- Corner rail of a small satellite; it slides in a launch dispenser and ties the frame together.
- Datum: outer corner, lower end. Length 340.5 mm.
- Dispenser: runs on both outer faces, 8.5 mm wide, corner radius 1 mm.
- Ribs 6 mm thick at z = 10.25, 102.25, 124.25, 216.25, 238.25 and 330.25, seated 3 mm inside the faces; in front they step out to the skin's seat by 12 mm from the corner. The top rib's corners are notched 9.2 mm from both faces, to clear the rail's solid end. Side-face M2.5 threads 11.5 mm (panel screws) and 17 mm from the corner.
- Skin boards seat 1 mm below both faces. Gap boards need M2 threads at z = 108.25 and 118.25 (12 mm from the corner) and 227.25 (11.5 mm).
- Deck screws, 5.25 mm from the corner. Front: M2.5 at 195, 203; M2 at 250.5, 256. Side: M2.5 at 216.25, 238.25, 260, 272.5; M2 at 304.25, 309.75.
- Upper end: 5 mm plunger on a 4.5 mm spring, 5.1 mm from both faces, 14 mm deep to the spring's seat; its 2 mm stem goes on to 16 mm.
- Load: 660 N lengthwise.
- 4 a year.

The rail must be a hard sliding guide outside and leave room for boards inside. I mill it from 7075-T6 and hard-anodise it black.

The section is an angle with 3 mm walls. At a countersunk M2.5 hole about 31 mm² is left, so 660 N gives 21 MPa. Screw heads sit 0.25 mm below the sliding faces, so they can't catch in the dispenser.

Tabs 2 mm thick and 8 mm high reach 21 mm from the corner at each rib. They lie 1 mm below the face, so the skin covers them and their countersunk screws. Between the paired ribs they join into webs, and the front face has webs of its own there; these take the gap boards' threads.

The ends are solid: 7.25 mm below, and 16 mm above to house the plunger. Its 5.1 mm bore leaves 0.85 mm to the inner faces. Both ends have 0.8 mm lead-in chamfers. Round reliefs at the ends of the hollow give the cutter its run-out.

The part in CadQuery (millimetres):

```python
"""Right rail."""

import cadquery as cq

CLEAR = {2: 2.2, 2.5: 2.7}
SUNK_HEAD = {2: 4.5, 2.5: 5.6}  # ISO 10642
SIDE, LENGTH, RAIL, RAIL_EDGE = 100, 340.5, 8.5, 1
RAIL_WALL, RAIL_RELIEF = 3, 3.4  # angle section
HALF = SIDE / 2
SKIN = 49  # panels seat here
TOP_FOOT, FOOT_CHAMFER = 16, 0.8
TAB_HIGH, TAB_REACH, WEB_REACH, TAB_R = 8, 21, 15.5, 2.5  # behind the panels
TAB_SCREW_Y, TAB_PLAY = 33, 0.4
RAIL_SCREW_LINE = 44.75
RECESS = 0.25  # of the screw heads in the sliding faces: the largest head of ISO 10642 stays 0.1 below them
BAY, BAY_PITCH, RIB_T = 98, 114, 6
BAY_Z = [LENGTH / 2 + k * BAY_PITCH for k in (-1, 0, 1)]
GAP_Z = [LENGTH / 2 + k * BAY_PITCH / 2 for k in (-1, 1)]
GAP = BAY_PITCH - BAY
RIB_OFFSET = (BAY - RIB_T) / 2
RIB_Z = [z + k * RIB_OFFSET for z in BAY_Z for k in (-1, 1)]
FOOT = BAY_Z[0] - BAY / 2
DECK_SCREWS = [("front", hand, z, 2.5) for hand in (1, -1) for z in (195, 203)]
CORNER_SCREWS = [("side", hand, z, 2.5) for hand in (1, -1) for z in RIB_Z[3:5]]
PINWHEEL = [("side", 1), ("front", -1)]
BULKHEAD_SCREWS = [("front", 1, 250.5, 2), ("front", -1, 250.5, 2), ("front", 1, 256, 2), *[(*p, 260, 2.5) for p in PINWHEEL]]
TRIM_Z = 272.5
TRIM_SCREWS = [(*p, TRIM_Z, 2.5) for p in PINWHEEL]
RING_Z, RING_SCREW_PITCH = 307, 5.5
RING_SCREWS = [(*p, RING_Z + a * RING_SCREW_PITCH / 2, 2) for p in PINWHEEL for a in (-1, 1)]
RAIL_SCREWS = DECK_SCREWS + CORNER_SCREWS + BULKHEAD_SCREWS + TRIM_SCREWS + RING_SCREWS
SIDE_SCREW_X = 38.5
RELEASE_SCREW_X, RELEASE_SCREW_Y = 38, 5
PLUNGER_AT = 44.9
PLUNGER_D = 5
STEM_D = 2
BORE_DEPTH = 14
SLIDE_PLAY = 0.1
BORE_DRILLED = BORE_DEPTH - 0.15

hand = 1

seat, line, web = HALF - SKIN, HALF - RAIL_SCREW_LINE, WEB_REACH
tabs_low, tabs_high = RIB_Z[0] - TAB_HIGH / 2, RIB_Z[-1] + TAB_HIGH / 2
edge = [(seat, tabs_low - TAB_R - 1), (RAIL, tabs_low - TAB_R - 1)]
for k, z in enumerate(RIB_Z):
    low, high = z - TAB_HIGH / 2, z + TAB_HIGH / 2
    edge += [(web if k in (2, 4) else RAIL, low), (TAB_REACH, low), (TAB_REACH, high), (web if k in (1, 3) else RAIL, high)]
edge += [(RAIL, LENGTH - 1), (seat, LENGTH - 1)]

part = (
    cq.Workplane("XY")
    .box(RAIL, RAIL, LENGTH, centered=False)
    .translate((-RAIL, 0, 0))
    .edges("|Z and >X and <Y")
    .fillet(RAIL_EDGE)
)

# The angle's hollow, with a cutter relief at each foot
top = LENGTH - TOP_FOOT
hollow = (
    cq.Workplane("YZ", origin=(-RAIL_WALL, 0, 0))
    .moveTo(RAIL_WALL, FOOT)
    .lineTo(RAIL_WALL + RAIL, FOOT)
    .lineTo(RAIL_WALL + RAIL, top)
    .lineTo(RAIL_WALL, top)
    .threePointArc((RAIL_WALL - RAIL_RELIEF / 2, top - RAIL_RELIEF / 2), (RAIL_WALL, top - RAIL_RELIEF))
    .lineTo(RAIL_WALL, FOOT + RAIL_RELIEF)
    .threePointArc((RAIL_WALL - RAIL_RELIEF / 2, FOOT + RAIL_RELIEF / 2), (RAIL_WALL, FOOT))
    .close()
    .extrude(-RAIL)
)
part = part.cut(hollow)

# Tabs for the ribs behind the side face, and for the gap boards behind the front face
tabs = (
    cq.Workplane("YZ", origin=(-RAIL_WALL, 0, 0))
    .polyline(edge)
    .close()
    .extrude(RAIL_WALL - seat)
    .edges("|X and >Y")
    .fillet(1)
    .edges("|X")
    .filter(lambda e: e.Center().y < web + 1 and tabs_low - 1 < e.Center().z < tabs_high + 1)
    .fillet(TAB_R)
)
part = part.union(tabs)
for z in GAP_Z:
    board_tab = cq.Workplane("XY").box(web - RAIL, RAIL_WALL - seat, GAP - TAB_PLAY, centered=(False, False, True))
    part = part.union(board_tab.translate((-web, seat, z)))

# Lead-in for the dispenser on both outer faces, at both ends
for end, way in ((0, 1), (LENGTH, -1)):
    corner = [(1, end + way * (FOOT_CHAMFER + 1)), (-FOOT_CHAMFER - 1, end - way), (1, end - way)]
    part = part.cut(cq.Workplane("XZ").polyline(corner).close().extrude(RAIL + 1, both=True))
    part = part.cut(cq.Workplane("YZ").polyline([(-a, b) for a, b in corner]).close().extrude(RAIL + 1, both=True))

front, side = cq.Workplane("XZ"), cq.Workplane("YZ")
for face, _, z, d in (s for s in RAIL_SCREWS if s[1] == hand):
    part = (
        part.copyWorkplane(front if face == "front" else side)
        .pushPoints([(-line if face == "front" else line, z)])
        .cskHole(CLEAR[d], SUNK_HEAD[d] + 2 * RECESS, 90, RAIL_WALL)
    )

front_seat = cq.Workplane("XZ", origin=(0, seat, 0))
side_seat = cq.Workplane("YZ", origin=(-seat, 0, 0))
part = (
    part.copyWorkplane(side_seat)
    .pushPoints([(HALF - TAB_SCREW_Y, z) for z in RIB_Z])
    .cskHole(CLEAR[2.5], SUNK_HEAD[2.5], 90, RAIL_WALL)
    .copyWorkplane(side_seat)
    .pushPoints([(HALF - SIDE_SCREW_X, z) for z in RIB_Z])
    .hole(CLEAR[2.5], RAIL_WALL)
)

gap_screws = [
    (HALF - RELEASE_SCREW_X, GAP_Z[0] - RELEASE_SCREW_Y),
    (HALF - RELEASE_SCREW_X, GAP_Z[0] + RELEASE_SCREW_Y),
    (HALF - SIDE_SCREW_X, GAP_Z[1]),
]
part = (
    part.copyWorkplane(side_seat)
    .pushPoints(gap_screws)
    .hole(2, RAIL_WALL - seat)
    .copyWorkplane(front_seat)
    .pushPoints([(-a, z) for a, z in gap_screws])
    .hole(2, RAIL_WALL - seat)
)

plunger = (PLUNGER_AT - HALF, HALF - PLUNGER_AT)
head = cq.Workplane("XY", origin=(0, 0, LENGTH))
part = (
    part.copyWorkplane(head)
    .pushPoints([plunger])
    .hole(PLUNGER_D + SLIDE_PLAY, BORE_DRILLED)
    .copyWorkplane(head)
    .pushPoints([plunger])
    .hole(STEM_D + SLIDE_PLAY, TOP_FOOT)
)
# the drill's point centres the spring
drill_point = cq.Solid.makeCone(
    PLUNGER_D / 2, 0, 0.3 * PLUNGER_D, cq.Vector(*plunger, LENGTH - BORE_DRILLED), cq.Vector(0, 0, -1)
)
part = part.cut(cq.Workplane(obj=drill_point))

result = part
```
